The fixed body of an outdoor slewing drive (IP65, greased from outside, 3,000 a year) ties ring and worm to a post by fifteen M16 bolts on a 175 mm circle. Heights count from the post: the fixed ring sits at 25 mm in a 219 mm pilot on a 200 x 3 mm O-ring and is held to the floor by four M8 screws and an 8 mm dowel on the bolts' circle, a 307 mm gear ring turns between 31 and 90, a 360 mm seal seat runs from 95 to 105, the payload frame passes at 108, and a 145 mm centre stays open. The worm's axis lies 174 mm from the slew axis at height 54; it is 60 mm thick, enters endways 10.5 mm out of mesh, runs in 90 mm bearing cups with backs 136 mm from centre and cages that stand out inward, and pushes up to 253 kN along its axis into end plates at 144 mm, each on eight M10 screws on a 106.4 mm circle.

Bowl and barrel have to be one hollow body that carries 253 kN from the worm to the post, so it is sand-cast in ductile iron round cores, with 1 degree of draft.

The bowl's wall is 7 mm. The thrust goes from the barrel to the foot through a web under the floor, 200 mm wide at its foot, which makes the floor 22.5 mm thick there. Over the worm's room a roof of 8 mm is left below the seal seat. The barrel is 97 mm across its flats, so it stays 5.5 mm inside both mounting planes; that leaves 3.5 mm of iron over the bearing cups.

The worm's room is 66 mm across and drawn out 9.5 mm away from the wheel, so that the worm can pass the teeth and then move sideways into mesh. An 84 mm room in front of each cup clears the cage. Bearing seats, ring seat and seal seat are machined. The outer two grease holes reach the bearings by slanted ways past the cups.

CAD program (build123d, mm):

```python
"""Housing."""

import functools
import math
from build123d import *

WORM_OFFSET = 174
WORM_Z = 54
HEIGHT = 108  # between the mounting faces
LEAD_IN = 1
EDGE = 0.5
GROOVES = {1.5: (2, 1.15), 2: (2.7, 1.5), 2.5: (3.3, 2), 3: (3.8, 2.3)}  # an O-ring's cord: width and depth of its groove
TAP_DRILL = {6: 5, 8: 6.8, 10: 8.5, 12: 10.2, 16: 14}
CLEARANCE = {4: 4.3, 5: 5.5, 8: 9, 10: 11, 12: 13.5, 16: 17.5}
DRILL_POINT = 118
PIN_SEAT = 7.98
PIN_SINK = 9
DRIFT_D = 5
RACE_D = 222
RING_GAP = 3
BORE_D = 145
INNER_BOTTOM = 25
INNER_D = RACE_D - RING_GAP
BOLT = 16
BOLTS = 16
BASE_CIRCLE = 175
BOLT_PITCH = 360 / BOLTS
PLUG_ANGLE = 270
BASE_ANGLES = [k * BOLT_PITCH for k in range(BOLTS) if k * BOLT_PITCH != PLUG_ANGLE]
RETAINER_ANGLES = [1.5 * BOLT_PITCH + 90 * k for k in range(4)]
BASE_DOWEL_ANGLE = 3.5 * BOLT_PITCH
BASE_DOWEL_Z = 5
NIPPLE_D = 8
NIPPLE_CORE = 7
NIPPLE_TAPPED = 8
NIPPLE_DRILLED = 10
RIM_D, RIM_BOTTOM, RIM_TOP = 370, 81, 105
BOWL_D, BOWL_BOTTOM, BOWL_ROUND = 340, 18, 12
WALL, FLOOR_Z, CAST_DRAFT, CAST_ROUND, BLEND, CAST_STOCK = 7, 28, 1, 7, 3, 3
PAD_D, PAD_FOOT = 210, 6
TIE_W, TIE_LENGTH, TIE_DRAFT = 200, 160, 20  # a web under the floor ties the barrel to the pad
SEAL_D, SEAL_Z, BORE_CHAMFER = 360, 95, 3
FLOOR_RING_D, FLOOR_RING_CORD = 200, 3
FLOOR_GROOVE_W, FLOOR_GROOVE_DEPTH = GROOVES[FLOOR_RING_CORD]
WAIST_D, BOSS_D, BOSS_FLATS, BOSS_CORNER = 98, 129, 97, 10
END_X, SHOULDER_FOOT, SHOULDER_TOP, SHOULDER_ROUND = 144, 89, 94, 9
END_FACE_D = 136
WORM_ROOM_D, WORM_ROOM_OVAL, SEAT_X, WINDOW_ROUND = 66, 9.5, 106, 2
CAGE_ROOM_D, CAGE_ROOM_X = 84, 99  # the cage of a 32308 B stands out in front of its cup
NIPPLE_PITCH = 114
SLANT_WAY_D, SLANT_WAY_ANGLE, SLANT_WAY_LENGTH = 3, 22, 22  # the outer nipples feed the bearings past the edge of the cups
END_CIRCLE = 106.4  # SAE A two-bolt flange
END_ANGLES = [side + way * a for side in (0, 180) for way in (1, -1) for a in (25, 45)]
END_THREAD = 17
END_DRILLED = 19.5
CUP_OD = 90


def polar(r, angle, z=0):
    return r * math.cos(math.radians(angle)), r * math.sin(math.radians(angle)), z


def on_circle(d, angles, z=0):
    return [polar(d / 2, a, z) for a in angles]


def on_worm(x, way=1, turn=0):
    """A place on the worm's axis: its z points along the worm (way: 1 toward the motor), its y up."""
    return Location(Plane((x, -WORM_OFFSET, WORM_Z), x_dir=(0, way, 0), z_dir=(way, 0, 0))) * Rot(Z=turn)


def section(corners, plane=Plane.XZ):
    """Half section through corners (r, z) or (r, z, corner radius)."""
    with BuildSketch(plane) as sketch:
        with BuildLine():
            Polyline([c[:2] for c in corners], close=True)
        make_face()
        for r, z, *radius in corners:
            if radius:
                fillet(sketch.vertices().sort_by_distance((r, z, 0))[0], radius[0])
    return sketch.sketch


def drilled(d, depth, core=None, thread=None, sink=None):
    """A blind hole down from z = 0 with its drill point; a tapped one has its core below the thread."""
    r = (core or d) / 2
    mouth = [(sink / 2, 0), (d / 2, (d - sink) / 2)] if sink else [(d / 2, 0)]
    tapped = [(d / 2, -thread), (r, -thread)] if thread else []
    with BuildPart() as hole:
        revolve(section([(0, 0), *mouth, *tapped, (r, -depth), (0, -depth - r / math.tan(math.radians(DRILL_POINT / 2)))]), Axis.Z)
    return hole.part


def nipple_hole():
    return drilled(NIPPLE_D, NIPPLE_DRILLED, NIPPLE_CORE, NIPPLE_TAPPED)


def drafted(r, rise):
    return r + rise * math.tan(math.radians(CAST_DRAFT))


@functools.cache
def housing_outside():
    """Bowl and barrel as cast, solid, with stock on the pad, the rim and the end faces."""
    rim, bowl, pad, stock = RIM_D / 2, BOWL_D / 2, PAD_D / 2, CAST_STOCK
    with BuildPart() as barrel:
        Cylinder(BOSS_D / 2, 2 * (END_X + stock), rotation=(0, 90, 0))
        Box(RIM_D, 2 * BOSS_D, BOSS_FLATS, mode=Mode.INTERSECT)
        # the waist, on the side away from the bowl
        half = [(SHOULDER_FOOT, WAIST_D / 2, SHOULDER_ROUND), (SHOULDER_TOP, BOSS_D / 2, SHOULDER_ROUND), (SEAT_X, BOSS_D / 2), (SEAT_X, BOSS_D)]
        revolve(section(half + [(-x, *rest) for x, *rest in reversed(half)], Plane.XZ), Axis.X, 180, mode=Mode.SUBTRACT)
        fillet([e for e in barrel.faces().filter_by(Plane.XY).edges() if abs(e.center().Y) > 1], BOSS_CORNER)
    with BuildPart() as tie:
        foot = WORM_Z - BOSS_FLATS / 2
        with BuildSketch(Plane.XY.offset(foot)):
            Rectangle(TIE_W, TIE_LENGTH, align=(Align.CENTER, Align.MAX))
        extrude(amount=FLOOR_Z - foot, taper=-TIE_DRAFT)
        fillet(tie.faces().sort_by(Axis.Z)[0].edges(), BLEND)
    with BuildPart() as body:
        revolve(section([(0, -stock), (pad - stock * PAD_FOOT / BOWL_BOTTOM, -stock), (pad + PAD_FOOT, BOWL_BOTTOM, CAST_ROUND), (drafted(bowl, BOWL_BOTTOM - WORM_Z), BOWL_BOTTOM, BOWL_ROUND),
                         (drafted(bowl, RIM_BOTTOM - WORM_Z), RIM_BOTTOM, CAST_ROUND), (rim, RIM_BOTTOM, CAST_ROUND), (drafted(rim, RIM_BOTTOM - HEIGHT - stock), HEIGHT + stock), (0, HEIGHT + stock)]), Axis.Z)
        with Locations((0, -WORM_OFFSET, WORM_Z)):
            add(barrel.part)
        fillet(body.edges(Select.NEW), BLEND)
        add(tie.part)
        fillet(body.edges(Select.NEW), BLEND)
        split(bisect_by=Plane.XY.offset(RIM_TOP + stock), keep=Keep.BOTTOM)
    return body.part


def worm_room_outline(plane):
    """Oval away from the wheel: an hourglass worm goes in out of mesh, and then moves sideways into the teeth."""
    with BuildSketch(plane) as sketch:
        with Locations((-WORM_ROOM_OVAL / 2, 0)):
            SlotCenterToCenter(WORM_ROOM_OVAL, WORM_ROOM_D)
    return sketch.sketch


def gear_room():
    """The cored rooms round the gear ring and the worm, with a rounded window between them."""
    r, top = BOWL_D / 2 - WALL, SEAL_Z + CAST_STOCK
    with BuildPart() as room:
        revolve(section([(0, FLOOR_Z), (drafted(r, FLOOR_Z - WORM_Z), FLOOR_Z, CAST_ROUND), (drafted(r, top - WORM_Z), top), (0, top)]), Axis.Z)
        extrude(worm_room_outline(Plane(on_worm(0))), SEAT_X + CAST_STOCK, both=True)
        fillet(room.edges(Select.NEW), WINDOW_ROUND)
    return room.part


def barrel_nipples():
    """The seat of each nipple; the middle one's hole opens straight into the worm's room."""
    return [Location(Plane((x, -WORM_OFFSET - d / 2, WORM_Z), x_dir=(1, 0, 0), z_dir=(0, -1, 0))) for x, d in ((-NIPPLE_PITCH, BOSS_D), (0, WAIST_D), (NIPPLE_PITCH, BOSS_D))]


def slant_ways():
    """The mouths of the grease ways behind the outer nipples."""
    aside = NIPPLE_TAPPED / 2 * math.tan(math.radians(SLANT_WAY_ANGLE))
    return [seat * Pos(X=way * aside) * Rot(Y=way * SLANT_WAY_ANGLE) for seat, way in zip(barrel_nipples()[::2], (-1, 1))]


seal, pilot, bore, cup = SEAL_D / 2, INNER_D / 2, BORE_D / 2, CUP_OD / 2
groove = (FLOOR_RING_D + FLOOR_RING_CORD) / 2
with BuildPart() as housing:
    add(housing_outside())
    split(bisect_by=Plane.XY)
    split(bisect_by=Plane.XY.offset(RIM_TOP), keep=Keep.BOTTOM)
    add(gear_room(), mode=Mode.SUBTRACT)
    # bore, seat of the inner ring and seal seat
    revolve(section([(0, 0), (bore + BORE_CHAMFER, 0), (bore, BORE_CHAMFER), (bore, INNER_BOTTOM), (pilot, INNER_BOTTOM), (pilot, FLOOR_Z - LEAD_IN), (pilot + LEAD_IN, FLOOR_Z), (pilot + LEAD_IN, SEAL_Z),
                     (seal, SEAL_Z), (seal, RIM_TOP - EDGE), (seal + EDGE, RIM_TOP), (0, RIM_TOP)]), Axis.Z, mode=Mode.SUBTRACT)
    with BuildSketch(Plane.XY.offset(INNER_BOTTOM)):
        Circle(groove + FLOOR_GROOVE_W / 2)
        Circle(groove - FLOOR_GROOVE_W / 2, mode=Mode.SUBTRACT)
    extrude(amount=-FLOOR_GROOVE_DEPTH, mode=Mode.SUBTRACT)
    # room for the bearings' cages, their seats and the end faces
    seat = [(CAGE_ROOM_X, 0), (CAGE_ROOM_X, CAGE_ROOM_D / 2), (SEAT_X, CAGE_ROOM_D / 2), (SEAT_X, cup), (END_X - LEAD_IN, cup), (END_X, cup + LEAD_IN), (END_X, END_FACE_D / 2), (RIM_D, END_FACE_D / 2), (RIM_D, 0)]
    level = Plane((0, -WORM_OFFSET, WORM_Z))
    for way in (1, -1):
        revolve(section([(way * x, r) for x, r in seat], level), Axis(level.origin, (1, 0, 0)), mode=Mode.SUBTRACT)
    with Locations(on_worm(END_X), on_worm(-END_X, -1)), Locations(on_circle(END_CIRCLE, END_ANGLES)):
        add(drilled(10, END_DRILLED, TAP_DRILL[10], END_THREAD), mode=Mode.SUBTRACT)
    # holes in the floor
    with BuildSketch():
        for d, angles in ((CLEARANCE[BOLT], BASE_ANGLES), (8, RETAINER_ANGLES), (DRIFT_D, [BASE_DOWEL_ANGLE])):
            with Locations(on_circle(BASE_CIRCLE, angles)):
                Circle(d / 2)
    extrude(amount=INNER_BOTTOM, mode=Mode.SUBTRACT)
    with Locations(polar(BASE_CIRCLE / 2, BASE_DOWEL_ANGLE, INNER_BOTTOM)):
        add(drilled(PIN_SEAT, INNER_BOTTOM - BASE_DOWEL_Z - EDGE, sink=PIN_SINK), mode=Mode.SUBTRACT)  # the dowel stops on the drill's cone
    # grease ways
    with Locations(barrel_nipples()):
        add(nipple_hole(), mode=Mode.SUBTRACT)
    with Locations(slant_ways()):
        add(drilled(SLANT_WAY_D, SLANT_WAY_LENGTH), mode=Mode.SUBTRACT)

result = housing.part
```
